- A processor's heat sink is set down before its nuts are tightened. Two of these hold it meanwhile, at opposite corners, and let go by finger.
- Datum: top face of the steel plate round the processor, and the centre line of the sink.
- The sink's base ends 54 mm from the centre line. Its underside is 6.45 mm above the plate and its top 11.15 mm. No fins stand on the base near this place. Until the nuts are turned, they stand on their studs and hold the base 1.65 mm higher than this.
- The plate runs to 56 mm and has a 3.4 mm hole at 48 mm, with an M3 thread below it.
- Load: 3 N upward each, when the sled is tilted.
- Up to 70 °C next to the base; a few dozen operations in its life.
- Needed: 80,000 a year.

The sink should click in from above, so the clip is an upright spring with a barb. I mould it in PC V0, which stands repeated bending. A 1.2 mm foot lies on the plate, with a 4.2 mm hole for a shoulder screw that doesn't squeeze it.

The upright is 1.3 mm thick and 7.6 mm wide and stands right at the base's edge. Its barb reaches 0.8 mm over the base and, while the nuts still stand on their studs, leaves 0.5 mm above it for tolerance. The barb's ramp is about 15 degrees from the vertical, so the descending base pushes it aside. The unturned nuts set the barb's height: the base's top is then 11.15 + 1.65 = 12.8 mm above the plate, so the barb's underside is at 13.3 mm. A barb set 0.5 mm above the seated base, at 11.65 mm, would be 1.15 mm too low to catch the sink.

The free length to the barb is about 12.4 mm. Bending it by 0.8 mm strains the root by 3 × 1.3 × 0.8 / (2 × 12.4²) = 1.0 %, which PC takes for this number of uses if the root is rounded, and needs about 4 N. PC cracks from a sharp notch, so the inside corner between foot and upright has a radius of 0.6 mm. The upright goes on to 24 mm above the plate as a finger tab with rounded corners.

The tool parts along the middle of the width, with a side pin for the hole.

CAD program (CadQuery, mm):

```python
"""Sink clip.

The top face of the plate lies at z = 6.85 and the sink's centre line at y = 0; x = 0 is the middle of the clip's width.
"""

import cadquery as cq

DRAFT = 0.7
BOARD_Z = 3.4
BOARD_T = 2
TOP = BOARD_Z + BOARD_T
FILM_T = 0.25
BOLSTER_T = 1.2
BOLSTER_SCREWS = [(-33, -48), (33, 48), (33, -48), (-33, 48)]  # the first two hold the blue clips
BOLSTER_Z = TOP + FILM_T
BOLSTER_TOP = BOLSTER_Z + BOLSTER_T
CLIP_FOOT = 1.2
SINK_Z = 13.3
BASE_T = 4.7
SINK_L = 108
FIN_Z = SINK_Z + BASE_T
NUT_LIFT = 1.65  # unturned nuts stand on their studs and hold the base this much higher
ROOT_R = 0.6

foot, back, w = BOLSTER_TOP, SINK_L / 2, 7.6

# Half of the clip, drafted from its middle; the foot and the catch run into the upright
upright = (
    cq.Workplane("YZ")
    .moveTo(back, foot)
    .rect(1.3, 31 - foot, centered=False)
    .extrude(w / 2, taper=DRAFT)
)
base = (
    cq.Workplane("YZ")
    .moveTo(44, foot)
    .rect(back + 0.6 - 44, CLIP_FOOT, centered=False)
    .extrude(w / 2, taper=DRAFT)
)
lifted = FIN_Z + NUT_LIFT  # top of the base before the nuts are turned
catch = (
    cq.Workplane("YZ")
    .polyline([
        (back - 0.8, lifted + 0.5),
        (back + 0.4, lifted + 0.5),
        (back + 0.4, lifted + 5.45),
        (back - 0.8, lifted + 1.1),
    ])
    .close()
    .extrude(w / 2, taper=DRAFT)
)
half = upright.union(base).union(catch)

# Rounded inside corner at the upright's root, where PC would crack from a notch
root = cq.NearestToPointSelector((w / 4, back, foot + CLIP_FOOT))
clip = half.edges(root).fillet(ROOT_R).mirror("YZ", union=True)

# Rounded top corners
envelope = (
    cq.Workplane("XY")
    .box(w, 60, 31, centered=(True, False, False))
    .edges("|Y and >Z")
    .fillet(3)
)
clip = clip.intersect(envelope)

# Screw hole in the foot
screw_hole = (
    cq.Workplane("XY", origin=(0, BOLSTER_SCREWS[1][1], foot))
    .circle(4.2 / 2)
    .extrude(CLIP_FOOT)
)
result = clip.cut(screw_hole)
```
